- Job: hold a wet cooling pad against the back of a removable louvred panel. Two per pad, three pads per cooler, 24,000 a year.
- Datum: the pad's front face, and its vertical centreline.
- Pad: 798 wide, 620 high, 100 thick, its back vertical edges chamfered 10.
- Panel: 7 mm holes 408 either side of the centreline. Washers seat 22 in front of the datum at the upper holes and 18 at the lower.
- Released without tools, by M6 wing nuts outside with 1.5 mm washers. Nothing may stand more than 40 in front of the datum.
- Load: a clogged pad is sucked away from the panel by 200 Pa, about 100 N, shared by two retainers.
- Constantly wet with salty water.

One bent rod does the whole job: a U that crosses the pad's back and comes out through the panel at both ends. It is stainless 304, because it stays wet with salt.

At 50 N spread over 816 mm, the largest moment is at the bends, about 50 x 816 / 13 = 3.1 N·m. That is 150 MPa in 6 mm rod. In 5 mm rod it would be over 250 MPa, past the yield of annealed 304.

The legs stand 6 mm clear of the pad's sides. The bends have a centreline radius of 18 mm, three diameters, and the pad's chamfer makes room for them.

Each end has 30 mm of M6 thread. It starts behind both washer seats, so the same rod serves the upper and lower holes and can still draw the pad up tight. The ends stop 40 mm in front of the pad's face.

The model, in CadQuery:

```python
"""Pad rod. The origin lies on the pad's centreline, 506 behind its front face; -Y points out through the panel."""

import cadquery as cq

PAD_T = 100
PAD_FACE = 506
ROD_D = 6
ROD_X = 408
ROD_BEND = 18
ROD_END = 546
ROD_BACK = PAD_FACE - PAD_T - ROD_D / 2

path = (
    cq.Workplane("XY")
    .moveTo(-ROD_X, -ROD_END)
    .lineTo(-ROD_X, -ROD_BACK - ROD_BEND)
    .tangentArcPoint((-ROD_X + ROD_BEND, -ROD_BACK), relative=False)
    .lineTo(ROD_X - ROD_BEND, -ROD_BACK)
    .tangentArcPoint((ROD_X, -ROD_BACK - ROD_BEND), relative=False)
    .lineTo(ROD_X, -ROD_END)
    .wire()
)

result = (
    cq.Workplane("XZ", origin=(-ROD_X, -ROD_END, 0))
    .circle(ROD_D / 2)
    .sweep(path)
)
```
